A cabinet's front is closed by sliding leaves through which the user watches the work. This is a middle leaf; left and right are one piece turned over, 40 a year. From the doorway's middle and the lower groove's floor: the grooves are 5.8 mm wide, the lower one is 4 mm deep, and the upper runs from 498 to 509 mm. The leaf must lift out by hand. Steel stops, 10 mm wide and 10 mm high, stand in both grooves at the middle, and the leaves should nearly meet there. A 15 × 5 × 4 mm magnet must come within 0.2 mm of the lower stop. A 20 × 5 × 8 mm magnet sits in the top edge, 60 mm out. The handle takes M4 at 24 mm out, 157 and 221 mm up. The next leaf, 3.8 mm behind, begins 218 mm out.

To be seen through and cut without tooling, the leaf is clear acrylic, cut by laser with every notch and hole in one pass. I take 5 mm extruded sheet, as its thickness stays within 5 per cent: 5.25 mm at most in a 5.8 mm groove.

At 504 mm high it stands 4 mm deep in the lower groove and 6 mm in the upper. Lifted 5 mm, it clears the lower lip by 1 mm and swings out. It runs from 0.5 to 234 mm off the middle, so the pair closes to 1 mm and each overlaps the next leaf by 16 mm.

Both inner corners are notched 10.5 mm high to take the stops. The lower notch runs on as a slot 4.5 mm high, which puts the catch magnet right beside the steel. The other magnet has a pocket in the top edge. Magnet and cut can each be 0.1 mm off, so a pocket of 20 mm could be 0.2 mm too narrow for its magnet. This one is 20.3 mm wide, which leaves 0.1 mm of play at worst.

The part in CadQuery (millimetres):

```python
"""Inner leaf. Its notched corners meet the stops; the catch magnet lies behind the lower notch."""

import cadquery as cq

STAND_H, FOOT_GAP, CABINET_H = 640, 35, 615
PROFILE = 50
CABINET_Z = STAND_H + FOOT_GAP
DECK_Z, ROOF_Z = CABINET_Z + PROFILE, CABINET_Z + CABINET_H
CEILING_Z = ROOF_Z - PROFILE
LEAF_T = 5
INNER_LEAF = 234
TRACK_FLOOR = 3
LEAF_LIFT = 5
LEAF_Z = DECK_Z + TRACK_FLOOR
LEAF_H = CEILING_Z - TRACK_FLOOR - LEAF_LIFT - LEAF_Z
DOOR_STOP = 10
LEAF_GAP = 0.5
CATCH_GAP = 0.2
HANDLE_X = 24
HANDLE_Z = 917
HANDLE_SCREWS = 32
INNER_MAGNET = 60
SMALL_MAGNET, LARGE_MAGNET = (15, 4), (20, 8)  # length and height of the catch magnet and of the one in the top edge
MAGNET_PLAY = 0.3  # along the pocket in the top edge
CLEAR = {3: 3.4, 4: 4.5, 5: 5.5, 6: 6.6, 8: 9}


def door_leaf(start, end, magnet_x, magnet):
    pocket = (
        cq.Workplane("XY")
        .center(magnet_x, LEAF_H - magnet[1] / 2)
        .rect(magnet[0] + MAGNET_PLAY, magnet[1])
        .extrude(LEAF_T, both=True)
    )
    return (
        cq.Workplane("XY")
        .box(end - start, LEAF_H, LEAF_T, centered=(False, False, True))
        .edges("|Z")
        .fillet(2)
        .translate((start, 0, 0))
        .cut(pocket)
    )


CATCH_X = DOOR_STOP / 2 + CATCH_GAP + SMALL_MAGNET[0] / 2
NOTCH_H = DOOR_STOP + LEAF_GAP

notches = (
    cq.Workplane("XY")
    .pushPoints([(0, 0), (0, LEAF_H - NOTCH_H)])
    .rect(DOOR_STOP / 2, NOTCH_H, centered=False)
    .extrude(LEAF_T, both=True)
)
catch = (
    cq.Workplane("XY")
    .rect(CATCH_X + SMALL_MAGNET[0] / 2, LEAF_GAP + SMALL_MAGNET[1], centered=False)
    .extrude(LEAF_T, both=True)
)
screws = (
    cq.Workplane("XY")
    .pushPoints([(HANDLE_X, HANDLE_Z - LEAF_Z + y) for y in (-HANDLE_SCREWS, HANDLE_SCREWS)])
    .circle(CLEAR[4] / 2)
    .extrude(LEAF_T, both=True)
)

result = (
    door_leaf(LEAF_GAP, INNER_LEAF, INNER_MAGNET, LARGE_MAGNET)
    .cut(notches)
    .cut(catch)
    .cut(screws)
)
```
